A motor control board sits on the side plate of a small robot's drive module. Something must hold it off the plate and also guide one moving lead. Measure from the board's centre, x along the robot.

- Board: 100 × 62 mm, with 3.2 mm holes at (±45, ±26). M3 screws pass through it into threads in the plate.
- The board stands 4 mm off the plate. Two sockets on its underside face a window in the plate, x −24 to 16 and y ±27, which must stay open.
- A 4 mm lead comes round the plate's edge at y = −38. It must be held at (−15, −46), square to the plate, and go in sideways with its plug on.
- The motor on that lead floats 10 mm, so the lead pulls lightly and often.
- A folding arm's round end, 11 mm across, stops at (−11, −61).
- Ten a year.

Spacing a board and catching a lead are light duties, and ten a year pay for no mould. One PA12 print does both.

The frame follows the board's edge as a strip 3 mm wide and 1.5 mm thick, which leaves the window and the underside sockets free. Four bosses, 7 mm across and 4 mm high, set the board's height and take the screws' clamping.

An 8.4 mm wide tongue reaches past the plate's edge to the eye. The eye is 4 mm high with a 4.4 mm bore, so the 4 mm lead lies in it without being pinched. Its mouth is 3.2 mm wide: the soft lead snaps in from the side and does not fall out, and the plug never has to pass through.

With 2 mm of wall the eye is 8.4 mm across, which leaves more than 5 mm to the folded arm.

CAD program (CadQuery, mm):

```python
"""Board frame. The spread motor's lead snaps into its eye, which keeps it off the chassis plate's edge and the folded link"""

import cadquery as cq

DRIVE_BOARD = (100, 62)
DRIVE_BOARD_SCREW = (45, 26)
BOARD_FRAME_T = 4
SPREAD_LEAD_D, LEAD_EYE, LEAD_EYE_R = 4, (-15, -46), 4.2  # the spread motor's lead, and its eye on the board's frame
CLEAR = {2: 2.4, 3: 3.4, 4: 4.5, 5: 5.5}


def corners(x, y):
    return [(x, y), (-x, y), (-x, -y), (x, -y)]


def rounded_plate(width, height, radius, thickness):
    return cq.Workplane("XY").rect(width, height).extrude(thickness).edges("|Z").fillet(radius)


def cylinders(places, d):
    return cq.Workplane("XY").pushPoints(places).circle(d / 2).extrude(BOARD_FRAME_T)


x, y = LEAD_EYE
arm = (
    cq.Workplane("XY", origin=(x, y, 0))
    .rect(2 * LEAD_EYE_R, -y, centered=(True, False))
    .extrude(1.5)
)
mouth = (
    cq.Workplane("XY", origin=(x, y, 0))
    .rect(2 * LEAD_EYE_R, 0.8 * SPREAD_LEAD_D, centered=(False, True))
    .extrude(BOARD_FRAME_T)
)

frame = (
    rounded_plate(*DRIVE_BOARD, 3, 1.5)
    .union(arm)
    .cut(rounded_plate(DRIVE_BOARD[0] - 6, DRIVE_BOARD[1] - 6, 3, 1.5))
    .union(cylinders(corners(*DRIVE_BOARD_SCREW), 7))
    .union(cylinders([LEAD_EYE], 2 * LEAD_EYE_R))
    .cut(cylinders(corners(*DRIVE_BOARD_SCREW), CLEAR[3]))
    .cut(cylinders([LEAD_EYE], SPREAD_LEAD_D + 0.4))
    .cut(mouth)
)

result = frame
```
